On the back of a wearable arm support, an upright housing carries the main power switch and completes the look of the pack, which fixes its outside at 45 × 45 × 680 mm. It holds no mechanism and bears only its own weight and knocks. Measured up from its lower end, a plate on the wearer's side offers pairs of M3 threads, 28 mm apart, at 481, 560, 617 and 671 mm. The round snap-in switch needs a 20 mm hole at 266 mm on the outer side, and its lead enters through a 12 mm grommet at 296 mm on the inner side. The wearer carries every gram. Five are made a year.

A square 6063 tube with a 1 mm wall already has the outside that is asked for, so I saw it to 680 mm and only cut holes.

The M3 screws go in from inside the tube, through 3.4 mm holes into the plate. Opposite each one is a 7.5 mm hole in the rear wall, which passes the screw head and its key. Four more holes of that size complete the rear face.

Since the box bears no load, the wall toward the wearer can mostly go. Six windows, 37 mm wide, remove about 21 cm³, or 57 g of the tube's 323 g. The wall stays where the screws sit, and the rear keeps its closed look. The windows have 6.5 mm corners, so a router cuts them with an ordinary cutter. The switch and grommet holes go straight through the side walls.

The model, in CadQuery:

```python
"""Left box. Z runs up from its lower end, +Y faces the wearer and -X outward.

The heights listed below count from 200 mm under that end, so BOX_Z is taken off each.
"""

import cadquery as cq

CLEAR = {3: 3.4, 4: 4.5, 5: 5.5, 6: 6.6}
BOX = 45
BOX_WALL = 1
BOX_LEN = 680
BOX_Z = 200
BOX_SCREWS = [(x, z) for z in (871, 817, 760, 681) for x in (-14, 14)]
BOX_SPARE = [(-14, z) for z in (859, 841, 736, 717)]
LEFT_WINDOWS, LEFT_WINDOW_W = [(212, 357), (367, 512), (522, 671), (691, 752), (768, 809), (825, 863)], 37
ACCESS_D, GROMMET_D, MAIN_SWITCH_D, MAIN_SWITCH_Z, LEFT_GROMMET_Z = 7.5, 12, 20, 466, 496


def box_tube(width, depth, wall, length):
    return (
        cq.Workplane("XY")
        .rect(width, depth)
        .rect(width - 2 * wall, depth - 2 * wall)
        .extrude(length)
    )


side = -1

access = (
    cq.Workplane("XZ")
    .pushPoints([(side * x, z - BOX_Z) for x, z in BOX_SCREWS + BOX_SPARE])
    .circle(ACCESS_D / 2)
    .extrude(BOX)
)
screws = (
    cq.Workplane("XZ")
    .pushPoints([(side * x, z - BOX_Z) for x, z in BOX_SCREWS])
    .circle(CLEAR[3] / 2)
    .extrude(-BOX)
)
main_switch = (
    cq.Workplane("YZ")
    .center(-8, MAIN_SWITCH_Z - BOX_Z)
    .circle(MAIN_SWITCH_D / 2)
    .extrude(-BOX)
)
grommet = (
    cq.Workplane("YZ")
    .center(0, LEFT_GROMMET_Z - BOX_Z)
    .circle(GROMMET_D / 2)
    .extrude(BOX)
)

result = (
    box_tube(BOX, BOX, BOX_WALL, BOX_LEN)
    .cut(access)
    .cut(screws)
    .cut(main_switch)
    .cut(grommet)
)

for low, high in LEFT_WINDOWS:
    window = (
        cq.Workplane("XZ")
        .center(0, (low + high) / 2 - BOX_Z)
        .rect(LEFT_WINDOW_W, high - low)
        .extrude(-BOX)
        .edges("|Y")
        .fillet(6.5)
    )
    result = result.cut(window)
```
